At the far end of a 1.4 m horizontal ball-screw slide, this piece supports the screw's free end, stops the carriage and carries one end of the cover. Measured up from the floor of a 74.1 mm wide pocket in the aluminium channel, and back from the face that the carriage meets: the screw axis is 30 mm up, with a sealed 10 × 26 × 8 mm bearing from 1 mm back that must be free to creep about 0.5 mm with heat; the cover's underside is 83 mm up, its two M3 screws ±19 mm from the middle and 17 mm back; M4 threads in the floor stand at ±31 mm, 7 mm back; and an end plate stands 24 mm back. Two 10 mm buffers strike at ±32 mm, 36 mm up, with 32 kg at 300 mm/s behind them, and 300 pieces are needed a year.

The bearing position and the stop blow decide this block. I mill it from 6061 plate and bore the bearing seat; at 300 a year no casting pattern pays.

It is 24 mm thick, so the end plate backs it when the buffers strike and the two foot screws don't take the blow alone. The foot is 74 mm wide and reaches 43.5 mm up, which gives both buffers a full face to strike.

Above that the block narrows to a 53 mm tower that rises to the cover. The shoulders this leaves give the M4 screws a seat, and a key reaches them from above before the cover goes on. Two M3 threads in the tower's top hold the cover.

The 26 mm bore runs straight through with a 0.5 mm lead-in. It has no shoulder, so the outer ring can creep as the aluminium outgrows the screw. A 32 × 6 mm tunnel runs underneath. The block is anodised.

The part in CadQuery (millimetres):

```python
"""X tail block.

x runs back from the face that the carriage meets, y across from the middle, and z up from the channel's underside, 7 mm below the pocket's floor.
"""

import cadquery as cq

SIDES = (-1, 1)
PITCH = 0.5  # M3
CLEARANCE = 4.5  # M4
COUNTERBORE = 7.5  # M4
LEAD_IN = 0.5  # chamfer on seats, spigots and shaft ends
AXIS_Z = 37
POCKET_Z = 7
TAIL_BEARING_D = 26
BLOCK_W = 74
TOWER_W = 53
SHOULDER_Z = 50.5
FOOT_SCREW_Y = 31
TAIL_SCREW_X = 7
FOOT_SCREW_SINK = 4.5
TUNNEL_W, TUNNEL_Z = 32, 13  # width and top of the tunnel; no lead runs through it in this block

height = 93
crown_t = 3
cover_screw = (3, 8, 17, 19)  # size, length, distance from the end, half spacing
tail_t = 10
tail_block_t = 24
roof_z = height - crown_t
PLATE_R = 1


def mirrored(half):
    """A whole outline from its right half, which runs from the bottom up."""
    return half + [(-y, z) for y, z in reversed(half)]


def block_outline(top):
    """A tower on two shoulders, with a tunnel underneath."""
    return mirrored([(TUNNEL_W / 2, TUNNEL_Z), (TUNNEL_W / 2, POCKET_Z), (BLOCK_W / 2, POCKET_Z), (BLOCK_W / 2, SHOULDER_Z), (TOWER_W / 2, SHOULDER_Z), (TOWER_W / 2, top)])


size, length, from_end, cover_y = cover_screw
foot_points = [(TAIL_SCREW_X, s * FOOT_SCREW_Y) for s in SIDES]
cover_points = [(tail_block_t + tail_t - from_end, s * cover_y) for s in SIDES]
tap_depth = length - crown_t + 2 * PITCH

# tower with the bearing's bore
block = (
    cq.Workplane("YZ")
    .polyline(block_outline(roof_z)).close()
    .moveTo(0, AXIS_Z).circle(TAIL_BEARING_D / 2)
    .extrude(tail_block_t)
    .faces("<X").edges("%CIRCLE").chamfer(LEAD_IN)
)

# outer corners of the feet
block = block.edges("|X").edges("<Z").edges("<Y or >Y").fillet(PLATE_R)

# foot screws
block = (
    block.faces(">Z").workplane(offset=SHOULDER_Z - roof_z, origin=(0, 0, 0))
    .pushPoints(foot_points)
    .cboreHole(CLEARANCE, COUNTERBORE, FOOT_SCREW_SINK)
)

# cover taps: core holes, then threads
result = (
    block.faces(">Z").workplane(origin=(0, 0, 0))
    .pushPoints(cover_points).hole(size - PITCH, tap_depth + 2.5 * PITCH)
    .pushPoints(cover_points).hole(size, tap_depth)
)
```
